- Floor of a sealed battery case inside a pool robot; it locates the cells and carries the case.
- Datum: centre of the case's outline, z up from the floor's underside.
- The case's upper shell has a rim of 158 × 86 mm, corners of 8 mm, wall 2.5 mm. The joint must be watertight for good.
- Lithium pack: 130 × 74 × 22.4 mm, 0.45 kg, centred at x = 8, ends rounded over the full height. A circuit board stands out from its −x end at y = −6 to 34. A foam pad presses it down.
- Four support posts, 7 mm across, with pilot holes for 3.5 mm screws: (±85, −6) and (±85, 30), tips at z = 0.
- Shocks of five times the pack's weight, 22 N, from any side.
- The material near the cells must not keep burning.
- 30,000 a year.

Cells can fail hot, so the base is moulded in flame-retardant PC-ABS V0, which also welds well. A permanent watertight joint suits ultrasound: a ridge, 0.8 mm wide and 0.5 mm high, runs round the land under the shell's rim and melts into it. A low wall just inside centres the shell.

The plate is 2.5 mm thick. Four ears carry the screws outside the weld, so no hole enters the case.

Six stops stand round the pack with 0.5 mm of play: two along each side and one at each end. The end stops lie at y = −26 to −10, clear of the pack's circuit board. The rounded ends touch them at half height, so 22 N × 11.2 mm / 6.8 mm³ = 36 MPa at the stop's root, under a yield near 55 MPa. A hard drop would exceed that, and then the pad's grip has to help. A simple two-plate mould makes it.

The model, in CadQuery:

```python
"""Battery base."""

import math

import cadquery as cq

WALL = 2.5
DRAFT = 0.6
SIDES = (1, -1)
CLEAR = 1.95
DIRECTOR = (0.8, 0.5)  # the ridge that melts in an ultrasonic weld: width, height
BATTERY = (158, 86, 30.4)
PACK, PACK_PLAY, CELLS_X = (130, 74, 22.4), 0.5, 8  # six 21700 cells with their strips and insulators, over the sleeve
BATTERY_SCREWS = [(s * 85, y) for s in SIDES for y in (-6, 30)]


def battery_plan(inset=0.0):
    return (
        cq.Sketch()
        .rect(BATTERY[0] - 2 * inset, BATTERY[1] - 2 * inset)
        .vertices()
        .fillet(8 - inset)
    )


def upright(inset, z, height, taper=0):
    return cq.Workplane("XY", origin=(0, 0, z)).placeSketch(battery_plan(inset)).extrude(height, taper=taper)


def director(inset, z):
    """The weld's ridge on a land, along this outline. It is drawn as moulded, into the rim that it melts into."""
    wide, high = DIRECTOR
    slope = math.degrees(math.atan2(wide / 2 - 0.05, high))
    outer = upright(inset - wide / 2, z, high, slope)
    inner = upright(inset + wide / 2, z, high, -slope)
    return outer.cut(inner)


ears = (
    cq.Workplane("XY")
    .pushPoints([(x * 0.95, y) for x, y in BATTERY_SCREWS])
    .rect(18, 11)
    .extrude(WALL)
    .edges("|Z")
    .fillet(3)
)
screw_holes = cq.Workplane("XY").pushPoints(BATTERY_SCREWS).circle(CLEAR).extrude(WALL)
lip = upright(WALL + 0.2, WALL, WALL).cut(upright(WALL + 1.7, 0, 9))

# six stops stand round the pack, which lies flat on the floor
side, end = PACK[1] / 2 + PACK_PLAY, PACK[0] / 2 + PACK_PLAY
side_stops = (
    cq.Workplane("XY", origin=(0, 0, WALL))
    .pushPoints([(x, s * (side + 0.8)) for x in (CELLS_X - 32, CELLS_X + 32) for s in SIDES])
    .rect(12, 1.6)
    .extrude(12, taper=DRAFT)
)
end_stops = (
    cq.Workplane("XY", origin=(0, 0, WALL))
    .pushPoints([(CELLS_X + s * (end + 0.8), -18) for s in SIDES])
    .rect(1.6, 16)
    .extrude(13, taper=DRAFT)
)

result = (
    upright(0, 0, WALL)
    .union(ears)
    .cut(screw_holes)
    .union(lip)
    .union(director(WALL / 2, WALL))
    .union(side_stops)
    .union(end_stops)
)
```
